Design the piece that ties a strut's foot to the drop-down bed of a folding camera. Lengths run forward from the bed's hinge axis, widths out from the camera's centre plane, and heights up from the bed's face. The foot pivot lies 50 mm forward and 7.5 mm up; its 3.0 mm tail enters from the outer side. The strut's inner face runs 49.03 mm out. The bed offers three 2.1 mm holes, 6.5, 34 and 62 mm forward and 49.5 mm out. Neighbours leave a strip from 46.3 to 52.9 mm out. With a hand on the bed, the strut pulls 50 N back and up at 28 degrees. It is a camera for outdoor use, at 1,000 a year.

The pull acts 7.5 mm above the bed, in a strip under 7 mm wide. A bent sheet bracket suits that: a flange 63 x 6 mm riveted to the bed, and a 10 mm wide upright for the pivot. It is laser cut from 1.52 mm S355 steel, folded and painted black.

The upright's outer face lies 48.97 mm out, 0.06 mm from the strut. The 2 mm rivets at 34 and 62 mm stand either side of the pivot. The pull also tips the upright back, so the front one holds all the lift: (23 x 16 + 44 x 7) / 28 = 24 N.

Relief slots 1.5 mm wide beside the upright let it fold without tearing the flange, but leave only 1.8 mm of flange there. With 24 N at the rivet, 7 mm from the strip's far end, that strip bends at about 24 x 7 / 0.69 = 240 MPa. This calls for S355, and for a test. The upright's top is rounded about the pivot.

The part in FreeCAD (millimetres):

```python
"""Far bracket. z = 0 lies 4 mm below the bed's face."""

import math

import FreeCAD as App
import Part
from FreeCAD import Vector

SHEET = 1.52
BED_TOP = 4
BED_RIVETS = [(x, 49.5) for x in (6.5, 34, 62)]
RIVET_HOLE = 2.1
FOOT = (50, 11.5)
BRACKET_Y = 47.45
TAIL_D = 3

x, z = FOOT
knee = BRACKET_Y + SHEET + 1.25
inner = 1.25
outer = inner + SHEET
bend_z = BED_TOP + outer
c45 = math.sqrt(0.5)


def edges_at(shape, midpoints):
    """Edges of the shape centred on the given points."""
    return [
        e for e in shape.Edges
        if any(e.CenterOfMass.distanceToPoint(p) < 1e-4 for p in midpoints)
    ]


# Flat flange, with reliefs either side of the bend
outline = [
    (3, 46.5), (x - 6.5, 46.5), (x - 6.5, knee + 0.5), (x - 5, knee + 0.5),
    (x - 5, knee), (x + 5, knee), (x + 5, knee + 0.5), (x + 6.5, knee + 0.5),
    (x + 6.5, 46.5), (66, 46.5), (66, 52.5), (3, 52.5),
]
points = [Vector(px, py, BED_TOP) for px, py in outline]
flange = Part.Face(Part.makePolygon(points + points[:1])).extrude(Vector(0, 0, SHEET))
for radius, corners in (
    (1, [(3, 46.5), (3, 52.5)]),
    (2, [(66, 46.5), (66, 52.5)]),
    (0.5, [(x - 6.5, 46.5), (x + 6.5, 46.5)]),
):
    midpoints = [Vector(px, py, BED_TOP + SHEET / 2) for px, py in corners]
    flange = flange.makeFillet(radius, edges_at(flange, midpoints))

# Bend and upright tab
outer_start = Vector(x - 5, knee, BED_TOP)
outer_mid = Vector(x - 5, knee - outer * c45, bend_z - outer * c45)
outer_end = Vector(x - 5, BRACKET_Y, bend_z)
top_outer = Vector(x - 5, BRACKET_Y, z + 4.5)
top_inner = Vector(x - 5, BRACKET_Y + SHEET, z + 4.5)
inner_start = Vector(x - 5, BRACKET_Y + SHEET, bend_z)
inner_mid = Vector(x - 5, knee - inner * c45, bend_z - inner * c45)
inner_end = Vector(x - 5, knee, BED_TOP + SHEET)
profile = Part.Wire([
    Part.Arc(outer_start, outer_mid, outer_end).toShape(),
    Part.LineSegment(outer_end, top_outer).toShape(),
    Part.LineSegment(top_outer, top_inner).toShape(),
    Part.LineSegment(top_inner, inner_start).toShape(),
    Part.Arc(inner_start, inner_mid, inner_end).toShape(),
    Part.LineSegment(inner_end, outer_start).toShape(),
])
tab = Part.Face(profile).extrude(Vector(10, 0, 0))
top_corners = [Vector(px, BRACKET_Y + SHEET / 2, z + 4.5) for px in (x - 5, x + 5)]
tab = tab.makeFillet(4.4, edges_at(tab, top_corners))

tail_hole = Part.makeCylinder(TAIL_D / 2, 3, Vector(x, 50, z), Vector(0, -1, 0))
rivet_holes = [
    Part.makeCylinder(RIVET_HOLE / 2, 6, Vector(px, py, 0)) for px, py in BED_RIVETS
]

result = flange.fuse(tab).removeSplitter().cut([tail_hole] + rivet_holes)
Part.show(result)
```
